A rigid termination plugs onto a 24 kV bushing cone, and this part fills the space between them without air. Heights are from the mouth.

Neighbours:
- Bushing: collar Ø48.5 up to its shoulder at 8; cone Ø32.5 at 8, Ø31 at 56.
- Hollow in the epoxy body, to be filled and bonded: about Ø56 at the mouth, Ø50 from 24 to 58, closing to Ø20 at 76.
- Two opposite ribs in the hollow, 28 wide: Ø51 across up to 8, then Ø43.5. Their steps stop on the shoulder.
- Copper rod Ø14 on the axis from 57 upward, to be sealed; a Ø7.9 pin hangs below it to 24.

Duty:
- Press on the cone and seal the collar's side all round.
- Go on greased, by hand; nuts then pull with 1.25 kN.
- Work from -40 to 90 °C.
- 4,000 a year, with no second large mould.

Silicone of 20 Shore A is soft enough to push on by hand and stands the temperatures. It is poured under vacuum into the primed body round a polished core. That needs no second large mould, and curing at room temperature keeps the bore at its core's size.

The bore keeps the cone's taper, 1.6 mm smaller across. At the ribs, where the wall is 6.3 mm, that squeezes it by 13 %. The recess is Ø48.1, 0.4 mm under the collar.

The cone displaces about 3.6 cm³, and rubber does not compress. So the floor is dished, from 0.5 mm at the rim to 4 mm at the bore, and flattens on the shoulder. A dome 8 mm above the cone's tip takes the rest and part of the hot swelling; a conductive coat keeps the field out of its air. The rounded mouth guides the cone in.

Sealing at -40 °C and lift at 90 °C need a test.

CAD program (FreeCAD, mm):

```python
"""Socket liner. Origin: the middle of the mouth."""

import FreeCAD as App
import Part
from FreeCAD import Vector
from math import radians, sin, tan

BARREL_D = 70
CONE_TIP_D, CONE_FOOT_D, CONE_L, CONE_COLLAR_D = 31, 32.5, 48, 48.5
RIB_W, RIB_DRAFT = 28, 0.5
SEAT_D, SEAT_Z, SEAT_ROOT_R = 43.5, 8, 1.2  # their steps are the hard stop, on the collar's shoulder
GUIDE_D = 51  # below the steps they back the cuff closely against the collar's side
TIP_Z = SEAT_Z + CONE_L
CONE_GRIP, CUFF_GRIP = 1.6, 0.4  # the rubber is so much smaller across than what it seals on
DISH_H, DISH_RIM_H = 4, 0.5  # the rubber that the cone displaces fills the dished floor and lies flat on the shoulder
DOME_H, DOME_R = 8, 5.5  # room over the cone's tip for warm rubber to swell into, screened by a conductive coat
MOUTH_R, CORNER_R = 1, 0.5
LINER_H, NECK_D, NECK_R = 76, 20, 1
CUFF_D, CUFF_H = 56, 14
WAIST_D, WAIST_Z, WAIST_H = 50, 24, 34
LINER_DRAFT, LINER_R = 1, 8
ROD_D = 14


def turned(points, radii):
    """The solid turned about Z from a profile of (x, z) points, rounded at those in radii."""
    corners = []
    for i, point in enumerate(points):
        x, z = point
        before, after = points[i - 1], points[(i + 1) % len(points)]
        corner = Vector(x, 0, z)
        if point not in radii:
            corners.append((corner, None, corner))
            continue
        r = radii[point]
        back = Vector(before[0] - x, 0, before[1] - z).normalize()
        ahead = Vector(after[0] - x, 0, after[1] - z).normalize()
        half = back.getAngle(ahead) / 2
        inward = (back + ahead).normalize()
        corners.append((corner + back * (r / tan(half)),
                        corner + inward * (r / sin(half) - r),
                        corner + ahead * (r / tan(half))))

    edges = []
    for i, (start, middle, end) in enumerate(corners):
        if middle is not None:
            edges.append(Part.Arc(start, middle, end).toShape())
        edges.append(Part.LineSegment(end, corners[(i + 1) % len(corners)][0]).toShape())
    return Part.Face(Part.Wire(edges)).revolve(Vector(0, 0, 0), Vector(0, 0, 1), 360)


def ribs():
    """The two stepped ribs in the body's foot."""
    lean = tan(radians(RIB_DRAFT))
    root, crest = (GUIDE_D / 2 - SEAT_Z * lean, SEAT_Z), (SEAT_D / 2 - (LINER_H - SEAT_Z) * lean, LINER_H)
    ring = turned([(GUIDE_D / 2, 0), (BARREL_D / 2, 0), (BARREL_D / 2, LINER_H), crest, (SEAT_D / 2, SEAT_Z), root],
                  {root: SEAT_ROOT_R})
    ring = ring.rotated(Vector(0, 0, 0), Vector(0, 0, 1), 90)  # keeps the seam out of the ribs
    foot_y, top_y = RIB_W / 2 - LINER_H * lean, RIB_W / 2
    section = Part.makePolygon([Vector(-CUFF_D, -foot_y, 0), Vector(-CUFF_D, foot_y, 0),
                                Vector(-CUFF_D, top_y, LINER_H), Vector(-CUFF_D, -top_y, LINER_H),
                                Vector(-CUFF_D, -foot_y, 0)])
    return ring.common(Part.Face(section).extrude(Vector(2 * CUFF_D, 0, 0))).removeSplitter()


def bell():
    """The hollow in the body's foot, and so the outside of the liner."""
    lean = tan(radians(LINER_DRAFT))
    bends = [(CUFF_D / 2 - CUFF_H * lean, CUFF_H),
             ((WAIST_D + WAIST_H * lean) / 2, WAIST_Z),
             ((WAIST_D - WAIST_H * lean) / 2, WAIST_Z + WAIST_H)]
    neck = (NECK_D / 2, LINER_H)
    body = turned([(0, 0), (CUFF_D / 2, 0), *bends, neck, (0, LINER_H)],
                  {**dict.fromkeys(bends, LINER_R), neck: NECK_R})
    return body.cut(ribs()).removeSplitter()


recess = (CONE_COLLAR_D - CUFF_GRIP) / 2
foot, taper = (CONE_FOOT_D - CONE_GRIP) / 2, (CONE_FOOT_D - CONE_TIP_D) / 2 / CONE_L
rim, entry = (recess, SEAT_Z + DISH_RIM_H), (foot - DISH_H * taper, SEAT_Z + DISH_H)
roof = (foot - (CONE_L + DOME_H) * taper, TIP_Z + DOME_H)
socket = turned([(0, 0), (recess, 0), rim, entry, roof, (0, TIP_Z + DOME_H)],
                {rim: CORNER_R, entry: MOUTH_R, roof: DOME_R})
liner = bell().cut(socket).removeSplitter()
mouth = [e for e in liner.Edges
         if isinstance(e.Curve, Part.Circle)
         and abs(e.CenterOfMass.z) < 1e-4
         and abs(e.Curve.Radius - recess) < 1e-4]
liner = liner.makeFillet(MOUTH_R, mouth)
liner = liner.cut(Part.makeCylinder(ROD_D / 2, LINER_H))

result = liner
Part.show(result)
```
